Design the axle on which a camera head turns from side to side. It turns with the head, inside two ball bearings whose outer rings stand still.

Heights count from the lower bearing's underside. The bearings have 17 mm bores and lie at 0 to 5 and 15 to 20 mm, with a spacer between their inner rings. The platform that carries the head rests on the upper inner ring. It has a 17 mm bore from 20 to 23.5 mm and is reached from above. Platform, rings and spacer must be drawn together without play.

Below the lower bearing there is a round opening 32 mm wide and 3 mm deep, and nothing may stick out of it. The bearing's flange is 28 mm across and would otherwise lie open to dust. A hand on the head makes a moment of 10 N m, about 670 N on each bearing. Two a year.

Everything must be clamped between a shoulder below and the platform above, so this is a headed axle with a thread in its top. I turn it from stainless 303.

The journal is 17 mm in diameter and ends at 23 mm, 0.5 mm short of the floor of the platform's bore. An M5 screw from above therefore pulls the platform onto the rings and doesn't bottom on the axle. Its thread is 10 mm deep.

The shoulder under the lower bearing is 19.5 mm across, so it touches only the inner ring. Below it the head widens to a disc 30 mm across and 2 mm thick. The disc covers the bearing's flange, runs 0.5 mm below it and stays 0.5 mm inside the opening.

Strength is no issue. Even where the M5 hole weakens the journal, 10 N m gives about 21 MPa.

CAD program (build123d, mm):

```python
"""Pan axle, upright; z = 0 lies 3 mm above the lower bearing's underside."""

from build123d import *

PLATE = 6
LEAD_IN = 0.3
PITCH_OF = {2: 0.4, 2.5: 0.45, 3: 0.5, 4: 0.7, 5: 0.8, 8: 1, 12: 1, 20: 1.5, 25: 1.5}
PAN_BEARING = (17, 26, 5, 28, 1)  # F6803
X = Vector(1, 0, 0)
Y = Vector(0, 1, 0)


def deeper(places, depth):
    return [place * Pos(0, 0, -depth) for place in places]


PAN_RECESS = 32
PAN_GEAR_TOP = 10
PAN_SPIGOT_L = 3
PAN_SHOULDER = 19.5
PLATFORM_UNDER = PAN_GEAR_TOP + 1
PLATFORM_TOP = PLATFORM_UNDER + PLATE
PAN_NECK_TOP = PLATFORM_TOP  # top of the upper bearing, on which the platform rests; the two ball rows lie 15 apart
AXLE_SEAT = 3.5
AXLE_THREAD = 10
AXLE_END = PAN_NECK_TOP + AXLE_SEAT - 0.5  # short of its seat's floor, so that the screw clamps platform, inner rings and spacer
PAN_AXLE_OUTLINE = [(0, 0.5 - PLATE), (PAN_RECESS - 2, 0.5 - PLATE, LEAD_IN), (PAN_RECESS - 2, -PAN_SPIGOT_L - 0.5), (PAN_SHOULDER, -PAN_SPIGOT_L - 0.5), (PAN_SHOULDER, -PAN_SPIGOT_L),
                    (PAN_BEARING[0], -PAN_SPIGOT_L), (PAN_BEARING[0], AXLE_END, LEAD_IN), (0, AXLE_END)]
DOWN = (Align.CENTER, Align.CENTER, Align.MAX)


def chamfered(outline):
    """The corners of a turned outline as (radius, place), with its chamfers."""
    corners, points = [Vector(c[0] / 2, c[1]) for c in outline], []
    for k, corner in enumerate(corners):
        if len(outline[k]) == 3:
            points += [corner + (other - corner).normalized() * outline[k][2] for other in (corners[k - 1], corners[(k + 1) % len(corners)])]
        else:
            points.append(corner)
    return [(p.X, p.Y) for p in points]


def turned(outline, axis=Axis.Z, mode=Mode.ADD):
    """Revolves a turned outline about an axis."""
    radial = Y if axis.direction.X else X
    revolve(Face(Wire.make_polygon([radial * r + axis.direction * at for r, at in chamfered(outline)])), axis, mode=mode)


def drilled(places, d, depth, point=False):
    with Locations(*places):
        Cylinder(d / 2, depth, align=DOWN, mode=Mode.SUBTRACT)
    if point:
        with Locations(*deeper(places, depth)):
            Cone(0, d / 2, 0.3 * d, align=DOWN, mode=Mode.SUBTRACT)


def tapped_holes(places, thread, depth, blind=True):
    drilled(places, thread, depth)
    if blind:
        drilled(places, thread - PITCH_OF[thread], depth + 2 * PITCH_OF[thread], point=True)


with BuildPart() as axle:
    turned(PAN_AXLE_OUTLINE)
    tapped_holes([Pos(0, 0, AXLE_END)], 5, AXLE_THREAD)

result = axle.part
```
